- Close the long slot between a machine's beam and its conveyor, so that no hand comes up from below to the moving slides.
- Datum: x = 0 at a light curtain's axis, positive toward the infeed; y = 0 at the beam's inner face; z = 0 at the beam's top.
- The conveyor's side plate stands at y = 86.9. The next closing strip begins at x = -1,650.
- The curtain stands at y = 42, with its foot at z = -83.7, on two M6 screws 56 apart along x.
- A guard rail passes overhead from x = 39 to 90, with its underside at z = 0.
- Under that rail, a throat plate with its outer face at x = 59.1 is held by two M6 bolts, at z = -56.6 and -21.6. It must slide 37 along y.
- Sensor leads rise at x = -60 and -140, in grommets for 25 mm holes.
- Washed daily. Twelve a year.

This is a long cover with one upright end, so a single folded sheet does it: 304 stainless, 1.9 mm thick, laser-cut and bent once. The floor is 1,710.5 mm long and 83.9 mm wide. One long edge is welded to the beam; the other stays 3 mm clear of the conveyor's side plate.

The infeed end is turned up by 82 mm and stops 3.6 mm under the guard rail. This rim closes the end of the slot and gives the throat plate a face to slide on. Its two level slots are 6.6 mm wide, with 37 mm between the centres of their ends.

The floor has two 6.6 mm holes for the curtain's screws and two 25 mm holes for the grommets. All are cut in the flat, in the same laser job as the outline.

CAD program (CadQuery, mm):

```python
"""Far filler. Its axes point as in the brief, from another origin: the curtain's axis lies at x = 3060,
y = 0 is the middle of the floor's width, 41.95 from the beam, and z = 0 is the floor's underside, 85.6 below the beam's top."""

import cadquery as cq

SHEET = 1.9
PLATE = 6.35
TUBE_64 = 63.5
CLEAR = {4: 4.5, 5: 5.5, 6: 6.6, 8: 9, 10: 11, 12: 13.5, 14: 15.5}
ROW = 980  # from the front legs to the rear legs
MID = ROW / 2
HALF_LEG = TUBE_64 / 2
LEG_TOP = 880
BEAM_H = 101.6
DECK = LEG_TOP + BEAM_H
STAND_X = (560, 1410)
BELT_TOP = 900
BED_W = 730  # between the side plates
SIDE_Y = MID - BED_W / 2
GUIDE_SLIDE = 37
EYE_X = (950, 2980)
CURTAIN_X = (60, 3060)
CURTAIN_SCREWS = 56
THROAT_Z = (BELT_TOP + 7, DECK - 3.6)
THROAT_BOLTS = 35
FILLER_X, FILLER_Z, FILLER_W, RIM_TOP = (-31, STAND_X[1], 3121), 896, SIDE_Y - PLATE - HALF_LEG - 3, DECK - 3.6
EYE_WAYS, CURTAIN_WAYS = (EYE_X[0] - 60, EYE_X[1] - 60), (CURTAIN_X[0] + 60, CURTAIN_X[1] - 60)


def middle(ends):
    return (ends[0] + ends[-1]) / 2


def curtain_screws(x=0, y=0):
    return [(x + side * CURTAIN_SCREWS / 2, y) for side in (-1, 1)]


THROAT_BOLT_Z = [middle(THROAT_Z) + side * THROAT_BOLTS / 2 for side in (-1, 1)]
end = 1

x0, x1, w = FILLER_X[end] + 0.5 * end, FILLER_X[end + 1] - 0.5 * (1 - end), FILLER_W / 2
depth = RIM_TOP - FILLER_Z

# A floor on z = 0 with a flange bent up to depth on an inside radius of one thickness
sheet = (
    cq.Workplane("XZ")
    .moveTo(x0, 0)
    .lineTo(x1 - 2 * SHEET, 0)
    .tangentArcPoint((x1, 2 * SHEET), relative=False)
    .lineTo(x1, depth)
    .lineTo(x1 - SHEET, depth)
    .lineTo(x1 - SHEET, 2 * SHEET)
    .tangentArcPoint((x1 - 2 * SHEET, SHEET), relative=False)
    .lineTo(x0, SHEET)
    .close()
    .extrude(w, both=True)
)

floor = cq.Workplane("XY")
sheet = (
    sheet.copyWorkplane(floor)
    .pushPoints([(EYE_WAYS[end], 0), (CURTAIN_WAYS[end], 0)])
    .circle(25 / 2)
    .cutBlind(SHEET)
    .copyWorkplane(floor)
    .pushPoints(curtain_screws(CURTAIN_X[end]))
    .circle(CLEAR[6] / 2)
    .cutBlind(SHEET)
)

rim = cq.Workplane("YZ", origin=(x1, 0, 0))
sheet = (
    sheet.copyWorkplane(rim)
    .pushPoints([(0, z - FILLER_Z) for z in THROAT_BOLT_Z])
    .slot2D(GUIDE_SLIDE + CLEAR[6], CLEAR[6])
    .cutBlind(-SHEET)
)

result = sheet
```
